An air jet blows molten solder off a soldering tip into a small box. Please design the box's right wall and roof; 400 a year.

Datum: middle of the box's lower front edge, y to the rear. A pan gives the floor and the front wall. It is 49 mm wide, 145 mm long, and its front is 72 mm high. The left wall is a 1 mm sheet from x -25.5 to -24.5, welded to your piece and cut to your side profile. A splash arch inside, behind the opening, and a shelf are welded in too.

The tip comes down from above at x 17.5, y 20 to a height of 71 mm. Its iron leans to the right and then reaches over your wall, 78.8 mm up at its lowest. The jet blows to the rear, 27° to the right and 20° down. Parts of the tip's holder hang down to 115 mm from y 50 rearward. A moving table passes at x 31.5. The rear stays open for a drawer. Solder drops arrive hot, and the box is in view.

Hot drops rule out most plastics, and at 400 a year bent sheet needs no tool of its own. I take 1 mm DC01, laser-cut, with one bend, and powder-coated after welding.

Wall and roof are one piece, so the upper right edge needs no weld. The wall's inner face is at x 24.5, against the pan, and its outer face is 6 mm from the passing table. The roof ends at x -24.5, against the left wall. A full U would have 86 mm legs only 51 mm apart, and the first leg would meet the punch at the second bend.

The box is 86 mm high, 29 mm under the tip's holder. The roof covers only the rear 82 mm. Ahead of it the box is open for 63 mm, so the tip can come straight down at y 20. There the wall's edge starts at 72 mm, level with the pan's front, and climbs to 82 mm under the roof, so the side grows higher in the direction in which solder flies. At y 20 the edge is at 75.2 mm, about 3.5 mm under the leaning iron.

CAD program (FreeCAD, mm):

```python
"""Cleaner hood. The right side, and the roof behind the mouth."""

import math
import FreeCAD as App
import Part
from FreeCAD import Vector

BOX_HALF, BOX_L, BOX_H, BOX_LIP, BOX_BROW, BOX_MOUTH, BOX_T = 25.5, 145, 86, 72, 82, 63, 1


def folded(t, radius, half, height):
    """The section of a bent sheet: up the right side, then left along the roof."""
    outer = radius + t
    cx, cz = half - outer, height - outer
    c = math.cos(math.radians(45))
    left = t - half
    edges = [
        Part.LineSegment(Vector(half, 0, 0), Vector(half, 0, cz)),
        Part.Arc(Vector(half, 0, cz), Vector(cx + outer * c, 0, cz + outer * c), Vector(cx, 0, height)),
        Part.LineSegment(Vector(cx, 0, height), Vector(left, 0, height)),
        Part.LineSegment(Vector(left, 0, height), Vector(left, 0, height - t)),
        Part.LineSegment(Vector(left, 0, height - t), Vector(cx, 0, height - t)),
        Part.Arc(Vector(cx, 0, height - t), Vector(cx + radius * c, 0, cz + radius * c), Vector(half - t, 0, cz)),
        Part.LineSegment(Vector(half - t, 0, cz), Vector(half - t, 0, 0)),
        Part.LineSegment(Vector(half - t, 0, 0), Vector(half, 0, 0)),
    ]
    return Part.Face(Part.Wire([e.toShape() for e in edges]))


part = folded(BOX_T, BOX_T, BOX_HALF, BOX_H).extrude(Vector(0, BOX_L, 0))

x = -BOX_HALF - 1
mouth = Part.Face(Part.makePolygon([
    Vector(x, 0, BOX_LIP),
    Vector(x, BOX_MOUTH, BOX_BROW),
    Vector(x, BOX_MOUTH, BOX_H + 1),
    Vector(x, 0, BOX_H + 1),
    Vector(x, 0, BOX_LIP),
])).extrude(Vector(2 * BOX_HALF + 2, 0, 0))

result = part.cut(mouth)
Part.show(result)
```
